The last rotating piece of a toy gearbox takes its drive from three planets and hands it to a removable axle. Datum: the unit's front face, z toward the motor.

- Bearing: a greased bore in the shell, z = 1.6 to 9.1 mm, tapering from 9.25 mm across at the rear to 9.09 mm at the front.
- In front of the bore, at z = 1.6, stands the flat face of the block that the unit is plugged on, with a 7 mm hole for the axle.
- Behind the bore, up to z = 19.1, there is 11.8 mm of width.
- Planets: three, 2.2 mm bore, at 6 mm radius, z = 20.65 to 23.35. The next carrier begins at 23.5.
- Ring gear round them: 17.1 mm across its tooth tips, from z = 19.1.
- The next sun's pilot, 1.5 mm across, reaches forward to z = 19.6 on the axis and needs a bearing.
- Axle: enters from the front and ends at z = 9.7. It is 6 mm across with four flats 5.2 mm apart, pushed in and pulled out by hand.

It turns at 90 rpm, with 0.11 N m when held. 20,000 a year.

One acetal moulding does the three jobs: it slides well in a greased bore and is strong enough for thin studs.

The plate is 16 mm across and 1.2 mm thick, which clears the ring's teeth. Three 2 mm studs stand on it at 6 mm radius. Held, each takes 0.108 / (3 x 0.006) = 6 N at 1.5 mm from the plate, or 11 MPa. A 1.7 mm hole in the plate guides the sun's pilot.

The shank has the same 0.6 degree taper as the bore, from 9.0 mm at the bore's rear to 8.85 mm at the nose. Its play is 0.25 mm all along, and draft costs no bearing length.

The axle socket is 7.9 mm deep, 6.1 mm across with flats at 5.3, and flares over its first millimetre. Flats drive; two ribs in opposite corners grip by 0.05 mm. Beyond the axle a narrower round hole runs on and keeps the shank from being a thick lump. It stops 1.5 mm short of the plate.

The part in FreeCAD (millimetres):

```python
"""Output carrier. The last carrier, with the socket for the axle.
z = 0 is the plate's front face, 19.3 behind the unit's front face; z points toward the motor."""

import math
import FreeCAD as App
import Part
from FreeCAD import Vector

DRAFT = 1.0
PITCH = 10
BEAM = 9.8
HOLE_D, HOLE_FLATS = 6.1, 5.3  # the axle's socket: across its round, and across its flats
CATCH = 4.2  # BEAM / 2 + CATCH is the bore's rear end, 9.1 from the unit's front face
PIN_D = 6
GRIP, RIB_W, RIB_LAND, RIB_RAMP = 0.05, 1.2, 1, 0.5  # a push fit bears on two small ribs, which spring it oval: their interference, width, land and ramps
LEAD_IN = 0.3
AXLE_L = 60
CUBE = 2 * PITCH
BOSS_H = 1.6
SKIRT_L = BOSS_H
FLANGE_T = 1
BUSH_FLANGE_T = 1.8
CORE_DRAFT = 0.6
FRONT_BAR_END = 19.1
OUTPUT_D = 9
OUTPUT_NOSE = 1.8
MODULE = 0.5
SUN_TEETH = 12
PLANET_TEETH = 12
PLANETS = 3
ORBIT = MODULE * (SUN_TEETH + PLANET_TEETH) / 2
CARRIER_D, CARRIER_T, PLANET_T, END_FLOAT = 16, 1.2, 2.7, 0.15
STUD_D = 2
RUNNING_PLAY = 0.2
OUTPUT_Z = FRONT_BAR_END + 0.2
SHAFT_D = 1.5
WALL = 1.5
FACE_GAP = (PITCH - BEAM) / 2
TOWER_Y = -(PITCH / 2 + FACE_GAP + FLANGE_T + PITCH + CUBE / 2)
TOWER_FRONT = TOWER_Y - CUBE / 2 - PITCH
ROTOR_Y = TOWER_FRONT - BUSH_FLANGE_T - 0.2 - BEAM / 2
MOTOR_Y = TOWER_Y + CUBE / 2 - SKIRT_L
AXLE_END = ROTOR_Y - 1.5 * PITCH + AXLE_L - MOTOR_Y  # how far the axle reaches into the motor unit

ORIGIN, Z_AXIS = Vector(0, 0, 0), Vector(0, 0, 1)


def post(d, z0, z1, draft=0):
    """A round post or hole, d across at z0, that narrows toward z1 by its draft."""
    height = abs(z1 - z0)
    base, direction = Vector(0, 0, z0), Vector(0, 0, z1 - z0)
    if draft:
        tip = d / 2 - height * math.tan(math.radians(draft))
        return Part.makeCone(d / 2, tip, height, base, direction)
    return Part.makeCylinder(d / 2, height, base, direction)


def keyed(z, more=0):
    """The section of the axle's socket at z: a circle with four flats."""
    r, a = (HOLE_D + more) / 2, (HOLE_FLATS + more) / 2
    b, c = math.sqrt(r**2 - a**2), r * math.sqrt(0.5)
    edges = []
    for ux, uy in [(1, 0), (0, 1), (-1, 0), (0, -1)]:
        p0, p1, mid, p2 = [Vector(x * ux - y * uy, x * uy + y * ux, z)
                           for x, y in [(a, -b), (a, b), (c, c), (b, a)]]
        edges.append(Part.LineSegment(p0, p1).toShape())
        edges.append(Part.Arc(p1, mid, p2).toShape())
    return Part.Wire(edges)


def turned(profile):
    """A profile of (radius, z) revolved about z."""
    points = [Vector(r, 0, z) for r, z in profile]
    return Part.Face(Part.makePolygon(points + points[:1])).revolve(ORIGIN, Z_AXIS, 360)


def axle_ribs(z):
    """Two ribs about z, in opposite corners of a keyed hole."""
    land, end = RIB_LAND / 2, RIB_LAND / 2 + 2 * RIB_RAMP
    crest, root = (PIN_D - GRIP) / 2, HOLE_D - (PIN_D - GRIP) / 2
    ring = turned([(root, -end), (crest, -land), (crest, land), (root, end)])
    bar = Part.makeBox(RIB_W, PITCH, PITCH, Vector(-RIB_W / 2, -PITCH / 2, -PITCH / 2))
    return ring.common(bar.rotated(ORIGIN, Z_AXIS, 45)).translated(Vector(0, 0, z))


def studs():
    """A stud for each planet."""
    stud, tip = STUD_D / 2, CARRIER_T + END_FLOAT + PLANET_T
    pin = turned([(0, 0), (stud, 0), (stud, tip - 0.2), (stud - 0.2, tip), (0, tip)])
    pin.translate(Vector(ORBIT, 0, 0))
    return [pin.rotated(ORIGIN, Z_AXIS, i * 360 / PLANETS) for i in range(PLANETS)]


nose, journal = OUTPUT_NOSE - OUTPUT_Z, BEAM / 2 + CATCH - OUTPUT_Z
floor = AXLE_END - OUTPUT_Z

part = post(OUTPUT_D - 2 * journal * math.tan(math.radians(CORE_DRAFT)), 0, nose, draft=CORE_DRAFT)
# The plate from z = 0 up, with its studs and a hole for the pilot of the sun that drives them
part = part.fuse([post(CARRIER_D, 0, CARRIER_T)] + studs()).removeSplitter()
part = part.cut(post(SHAFT_D + RUNNING_PLAY, CARRIER_T, 0))

# The axle's socket, with its lead-in
part = part.cut(Part.Face(keyed(nose + 1)).extrude(Vector(0, 0, floor - nose - 1)))
part = part.cut(Part.makeLoft([keyed(nose, 2 * LEAD_IN), keyed(nose + 1)], True, True))
part = part.fuse(axle_ribs(nose + 3)).removeSplitter()
part = part.cut(post(4.4, floor, -WALL, draft=DRAFT))

result = part.removeSplitter()
Part.show(result)
```
